- Holds a 3 kg shaft guard out from a machine's wall, as the level half of a cranked arm. 30 a year.
- It starts square on a steel foot plate, 100 × 62 × 8, with a 14 mm cable hole in its middle.
- From the plate's face its axis runs level for 166 to a knee. There the second half, cut from the same stock as you choose, rises at 60 degrees to the guard.
- The guard's cable, 4.8 thick, must run hidden from the plate's hole to the guard.
- Loads: the guard's weight about 230 out, and 100 N from a hand at its far end, 352 out.
- Painted with the guard as one welded unit.

A hidden cable and a cranked shape both point to tube. I saw it from square S235 tube, 40 × 40 × 3, which welds flat to the foot and needs no tooling.

One end is square. The other is cut at 30 degrees, half the bend, so that both halves meet in equal faces. On the axis the piece is 166 long, on its longer lower side 177.5.

Strength does not decide the size. The hand and the guard's weight give about 42 N m at the foot, or 9 MPa in this section. The bore of 34 lets the cable pass the mitre clear of the weld, and the foot still shows a rim all round for its own weld.

CAD program (build123d, mm):

```python
"""Guard arm."""

import math
from build123d import *

CUT = Mode.SUBTRACT
HEAD_L = 460
ARM_TUBE = 40
ARM_WALL = 3
ARM_KNEE = 634
ARM_SLOPE = 60
ARM_FOOT = (100, 62, 8)
ARM_L = ARM_KNEE - HEAD_L - ARM_FOOT[2]


def prism(plane, points, length, mode=Mode.ADD, taper=0):
    """Extrudes an outline of (u, v) or (u, v, corner radius) along the plane's normal."""
    with BuildSketch(plane) as outline:
        with BuildLine():
            Polyline([p[:2] for p in points], close=True)
        make_face()
        for u, v, radius in (p for p in points if len(p) == 3):
            fillet(outline.vertices().sort_by_distance((u, v, 0))[0], radius)
    extrude(outline.sketch, length, dir=plane.z_dir, taper=taper, mode=mode)


def pad(plane, places, size, radius, length, mode=Mode.ADD):
    """Extrudes rectangles with round corners; a radius of half the width gives slots."""
    with BuildSketch(plane) as outline:
        with Locations(*places):
            if 2 * radius >= min(size):
                SlotOverall(max(size), min(size), rotation=90 * (size[1] > size[0]))
            else:
                RectangleRounded(*size, radius)
    extrude(outline.sketch, length, dir=plane.z_dir, mode=mode)


def mitred_tube(length, start, end):
    """Square tube along x; each end leans by its angle about y."""
    pad(Plane.YZ.offset(-ARM_TUBE), [(0, 0)], (ARM_TUBE,) * 2, ARM_WALL + 1, length + 2 * ARM_TUBE)
    pad(Plane.YZ.offset(-ARM_TUBE), [(0, 0)], (ARM_TUBE - 2 * ARM_WALL,) * 2, 1, length + 2 * ARM_TUBE, CUT)
    a, b = (ARM_TUBE * math.tan(math.radians(angle)) for angle in (start, end))
    prism(Plane.XZ.offset(-ARM_TUBE), [(-a, -ARM_TUBE), (length - b, -ARM_TUBE), (length + b, ARM_TUBE), (a, ARM_TUBE)], 2 * ARM_TUBE, Mode.INTERSECT)


with BuildPart() as arm:
    mitred_tube(ARM_L, 0, -ARM_SLOPE / 2)

result = arm.part
```
